This housing carries a crawler's final drive on the flat side of its pressure pod, in sea water at up to 1.0 MPa. From the drive axis, the motor axis is 206 mm behind and level, and the lay gear's axis 122.3 mm behind and 25.6 mm below. On the drive and lay axes run gears 130 mm across the tips and 22 mm wide; the pinion has 47 × 9 mm bearings and the lay gear a fixed 25 mm pin. The output bearings' carrier has an 88 mm pilot and a 130 mm flange with eight M6 threads on 104 mm, and the reducer a 60 mm pilot with four M6 threads on 70 mm. The pod's wall has a 112 mm opening round the motor. A frame spigot, 34.6 mm across and 51 mm long, enters 141 mm behind and 77 mm above the drive axis, with about 2 kN. Its collar stays 12 mm off the case, so 39 mm of it enters; an M8 bolt crosses it 30 mm from the collar. The track's inside runs 129.5 mm from the drive axis. Peak output is 350 N m, and the reducer's reaction 144 N m. Ten a year.

All three gear axes and the frame's seat must hold their positions in one piece, so I mill it from 50 mm 6061-T6 plate. Ten a year wouldn't pay for a casting pattern. It is black anodised against the sea.

The case is 40 mm deep: a 28 mm gear room over a 12 mm floor. The room is 135 mm wide round the large gears, 2.5 mm clear of their tips. Round the pinion it is 86 mm, which gives the reducer's screws on their 70 mm circle room for their heads.

The back has two O-ring grooves of 120 mm mean diameter, round the motor and drive openings. A third groove follows the gear room on the cover side. Two 8 mm dowels place the case on the pod and five M8 bolts hold it. The top rises into a lug round the spigot's bore, with an M8 thread across it to lock the spigot.

CAD program (build123d, mm):

```python
"""Port gear case.

x points forward, y down and z outboard, toward the pod. The drive axis is at x = 608, y = -150;
the cover's face is at z = -150 and the pod's at z = -110.
The case is first drawn for starboard, with y up, and then mirrored.
"""

import math
from build123d import *

LEAD = 0.5  # lead-in of the pinion bearing's bore
UNF = 11.11  # 7/16-20 UNF, not used in this case
THREAD_PITCH = {3: 0.5, 4: 0.7, 5: 0.8, 6: 1, 8: 1.25, 10: 1.5, UNF: 1.27, 12: 1.75}
TAP_DRILL = {3: 2.5, 4: 3.3, 5: 4.2, 6: 5, 8: 6.8, 10: 8.5, UNF: 9.9, 12: 10.2}
CLEAR = {3: 3.4, 4: 4.5, 5: 5.5, 6: 6.6, 8: 9, 10: 11, 12: 13.5}  # ISO 273 medium
CORD_GROOVE_W = 2.7
CORD_GROOVE_DEPTH = 1.5
POD_GROOVE_W = 4.7
POD_GROOVE_DEPTH = 2.7
PITCH, TRACK_ROWS, SPROCKET_TEETH = 64, 51, 13
AXLE_X, AXLE_Z = (TRACK_ROWS - SPROCKET_TEETH) * PITCH / 4, 150
POD_IN = -110
MODULE = 2.5
PINION_TEETH = 20
GEAR_TEETH = 50
GEAR_W = 22
DRIVE = (AXLE_X, AXLE_Z)
MOTOR = (402, AXLE_Z)
FIRST_MESH, SECOND_MESH, TRAIN_L = MODULE * (PINION_TEETH + GEAR_TEETH) / 2, MODULE * GEAR_TEETH, AXLE_X - MOTOR[0]
TRAIN_DROP = math.acos((FIRST_MESH**2 + TRAIN_L**2 - SECOND_MESH**2) / (2 * FIRST_MESH * TRAIN_L))
LAYSHAFT = (MOTOR[0] + FIRST_MESH * math.cos(TRAIN_DROP), AXLE_Z - FIRST_MESH * math.sin(TRAIN_DROP))
CASE_T, CASE_BACK, COVER_T, GEAR_ROOM_D, PINION_ROOM_D = 40, 12, 12, 135, 86
CASE_U, COVER_U, CASE_FLOOR_U = POD_IN - CASE_T, POD_IN - CASE_T - COVER_T, POD_IN - CASE_BACK
GEAR_U = CASE_U + 3
CASE_OUTLINE = [(322, 86, 12), (420, 39, 60), (563, 39, 60), (694, 92, 85), (694, 236, 85), (500, 236, 7.5), (500, 254, 8), (440, 254, 4), (440, 213, 7.5), (322, 219, 12)]
CASE_BOLTS = [(340, 202), (340, 98), (402, 70), (582, 61), (532, 222)]
CASE_DOWELS, COVER_DOWELS, DOWEL_D, DOWEL_L, COVER_DOWEL_OUT = [(333, 150), (514, 222)], [(333, 128), (560, 226)], 8, 20, 6
COVER_SCREW_RINGS = [(DRIVE, 79, (105, 60, 15, -30, -75)), (LAYSHAFT, 79, (88, -90, -135)), (MOTOR, 55, (75, 135, 195, 250))]
LAY_PIN_D = 25
LAY_PIN_SEAT = 7.5
REDUCER_PILOT = 60
REDUCER_PCD = 70
REDUCER_WASHER, CASE_SINK = (6.4, 12, 1.6), 6  # ISO 7089; the depth of the screws' seats in the case's floor
REDUCER_SEAT_D = REDUCER_WASHER[1] + 1
PINION_BEARING = (30, 47, 9)
PINION_SHOULDER = (34, 1)
PINION_PORT_D = 42
PINION_BEARING_U = (GEAR_U + GEAR_W + PINION_SHOULDER[1], GEAR_U - PINION_SHOULDER[1] - PINION_BEARING[2])
PINION_END = PINION_BEARING_U[0] + PINION_BEARING[2]
FACE_RING_D = 120  # mean diameter of the O-rings behind the gear case
CARRIER_PILOT = 88
CARRIER_PCD = 104
CARRIER_SCREWS = 8
FRAME_Z = 227
CROSS_X = (-615, 467)
SPIGOT_D = 35
SPIGOT_BOLT = 30
CASE_LUG = 63
FRAME_BOLT_SEAT = 27


def polar(radius, angle, centre=(0, 0)):
    return centre[0] + radius * math.cos(math.radians(angle)), centre[1] + radius * math.sin(math.radians(angle))


def bolt_circle(pcd, count, start=0, centre=(0, 0)):
    return [polar(pcd / 2, start + 360 * k / count, centre) for k in range(count)]


def on_top(points, z):
    return [Pos(x, y, z) for x, y in points]


def underneath(points, z):
    return [Pos(x, y, z) * Rot(180, 0, 0) for x, y in points]


def facing(point, way):
    return Plane(point, z_dir=way).location


def outline(corners, z=0):
    """A polygon of (x, y, corner radius) at height z."""
    with BuildSketch(Plane.XY.offset(z)) as sketch:
        Polygon(*[c[:2] for c in corners], align=None)
        for x, y, radius in corners:
            if radius:
                fillet(sketch.vertices().sort_by_distance((x, y, 0))[0], radius)
    return sketch.sketch


def band(line, width):
    """A groove of that width along the edge of a sketch."""
    wire = line.face().outer_wire()
    return Face(wire.offset_2d(width / 2), [wire.offset_2d(-width / 2)])


class BlindHole(BasePartObject):
    """A flat-bottomed hole, down from its location."""

    def __init__(self, d, depth):
        super().__init__(Solid.make_cylinder(d / 2, depth, Plane.XY.offset(-depth)), mode=Mode.SUBTRACT)


class TappedHole(BasePartObject):
    """A blind thread, drilled two pitches deeper than it is tapped."""

    def __init__(self, size, depth):
        drilled = depth + 2 * THREAD_PITCH[size]
        core = Solid.make_cylinder(TAP_DRILL[size] / 2, drilled, Plane.XY.offset(-drilled))
        super().__init__(core + Solid.make_cylinder(size / 2, depth, Plane.XY.offset(-depth)), mode=Mode.SUBTRACT)


COVER_SCREWS = [polar(radius, angle, centre) for centre, radius, angles in COVER_SCREW_RINGS for angle in angles]


def gear_room(z=0, grow=0):
    with BuildSketch(Plane.XY.offset(z)) as room:
        for end, d in ((DRIVE, GEAR_ROOM_D), (MOTOR, PINION_ROOM_D)):
            SlotCenterPoint((Vector(LAYSHAFT) + Vector(end)) / 2, end, d + 2 * grow)
        necks = [v for v in room.vertices() if abs((Vector(v) - Vector(LAYSHAFT)).length - GEAR_ROOM_D / 2 - grow) < 0.01 and v.X < LAYSHAFT[0] - 25]
        fillet(necks, 20 - grow)
    return room.sketch


def cover_seal_line(z=0):
    return gear_room(z, 4)


def make_starboard_gear_case():
    with BuildPart() as case:
        extrude(outline(CASE_OUTLINE, CASE_U), CASE_T)
        extrude(gear_room(CASE_U), CASE_T - CASE_BACK, mode=Mode.SUBTRACT)
        extrude(band(cover_seal_line(CASE_U), CORD_GROOVE_W), CORD_GROOVE_DEPTH, dir=(0, 0, 1), mode=Mode.SUBTRACT)
        with BuildSketch(Plane.XY.offset(POD_IN)):
            with Locations(MOTOR, DRIVE):
                Circle((FACE_RING_D + POD_GROOVE_W) / 2)
                Circle((FACE_RING_D - POD_GROOVE_W) / 2, mode=Mode.SUBTRACT)
        extrude(amount=-POD_GROOVE_DEPTH, mode=Mode.SUBTRACT)
        with Locations(DRIVE):
            Hole(CARRIER_PILOT / 2)
        with Locations((*MOTOR, POD_IN)):
            CounterBoreHole(PINION_PORT_D / 2, REDUCER_PILOT / 2, 3.2)
        with Locations(underneath([MOTOR], CASE_FLOOR_U)):
            BlindHole(PINION_BEARING[1], PINION_END - CASE_FLOOR_U)
        chamfer(bore_ends(case.edges(), PINION_BEARING[1])[0], LEAD)
        with Locations(underneath(bolt_circle(REDUCER_PCD, 4, 45, MOTOR) + bolt_circle(CARRIER_PCD, CARRIER_SCREWS, 0, DRIVE), CASE_FLOOR_U)):
            BlindHole(10.5, CASE_SINK)
            BlindHole(CLEAR[6], CASE_BACK)
        with Locations(underneath(bolt_circle(REDUCER_PCD, 4, 45, MOTOR), CASE_FLOOR_U)):
            BlindHole(REDUCER_SEAT_D, CASE_SINK)
        with Locations(underneath([LAYSHAFT], CASE_FLOOR_U)):
            BlindHole(LAY_PIN_D, LAY_PIN_SEAT)
        with Locations(underneath(COVER_SCREWS, CASE_U)):
            TappedHole(5, 15)
        with Locations(CASE_BOLTS):
            Hole(CLEAR[8] / 2)
        with Locations(on_top(CASE_DOWELS, POD_IN)):
            BlindHole(DOWEL_D + 0.03, DOWEL_L / 2 + 1)
        with Locations(underneath(COVER_DOWELS, CASE_U)):
            BlindHole(DOWEL_D, DOWEL_L - COVER_DOWEL_OUT + 1)
        with Locations((CROSS_X[1], FRAME_Z)):
            Hole(SPIGOT_D / 2)
        with Locations(facing((CROSS_X[1] - FRAME_BOLT_SEAT, FRAME_Z, COVER_U + SPIGOT_BOLT), (-1, 0, 0))):
            BlindHole(CLEAR[8], FRAME_BOLT_SEAT)
            TappedHole(8, CASE_LUG)
    return case.part


def bore_ends(edges, d):
    """The two outermost edges of a bore."""
    circles = edges.filter_by(GeomType.CIRCLE).filter_by(lambda edge: edge.is_closed and math.isclose(edge.radius, d / 2)).sort_by(Axis.Z)
    return [circles[0], circles[-1]]


piece = make_starboard_gear_case()

with BuildPart() as mirrored:
    mirror(piece, Plane.XZ)

result = mirrored.part
```
